A wooden arm with trousers on it swings round a 10 mm brass post inside a wardrobe. One of these rings sits under the arm and carries it, 35 N in all; a second sits just above and keeps it from being lifted. The arm's bore is 10.5 mm, and there is 19 mm of free height beneath the arm. A screwdriver 6 mm across must pass with its axis 15 mm from the post's. The height is set at assembly, so the rings must slide along the post and then hold. Each wardrobe uses two, which makes 300 a year.

The ring needs a smooth face for the wood to turn on and a grip that can be set anywhere. I turn it from free-cutting brass bar, 20 mm across and 10 mm high, with a 10.2 mm bore that slides on the post. It is then nickel-plated.

Outside the arm's bore, the face has 228 mm², and 35 N spread evenly over it would be 0.15 MPa. But the trousers hang at least 160 mm to one side of the post, so the arm tips by the play in its 55 mm long bore, about half a degree, and bears on the ring's rim. Once the oak has given by some 0.01 mm there, about 10 mm² carries the load at 3.5 MPa, half of what oak stands across the grain. Expect a rubbed mark under the arm, which spreads the load further as it grows. At 20 mm across, the ring leaves 2 mm beside the screwdriver.

One radial M4 hole takes a set screw. The wall and the play together are 5.1 mm, so an M4 x 5 screw grips the post and ends about flush, with nothing to catch trousers. The 10 mm height leaves 3 mm of brass above and below the thread.

The part in FreeCAD (millimetres):

```python
"""Rack collar."""

import FreeCAD as App
import Part
from FreeCAD import Vector

SOCKET_PLAY = 0.2
TAB_M = 4
POST_D = 10
COLLAR_D = 20
COLLAR_H = 10

bore = Part.makeCylinder(TAB_M / 2, COLLAR_D, Vector(0, 0, 0), Vector(-1, 0, 0))

base = Vector(0, 0, -COLLAR_H / 2)
collar = Part.makeCylinder(COLLAR_D / 2, COLLAR_H, base)
collar = collar.cut(Part.makeCylinder((POST_D + SOCKET_PLAY) / 2, COLLAR_H, base))
collar = collar.cut(bore)

result = collar
Part.show(result)
```
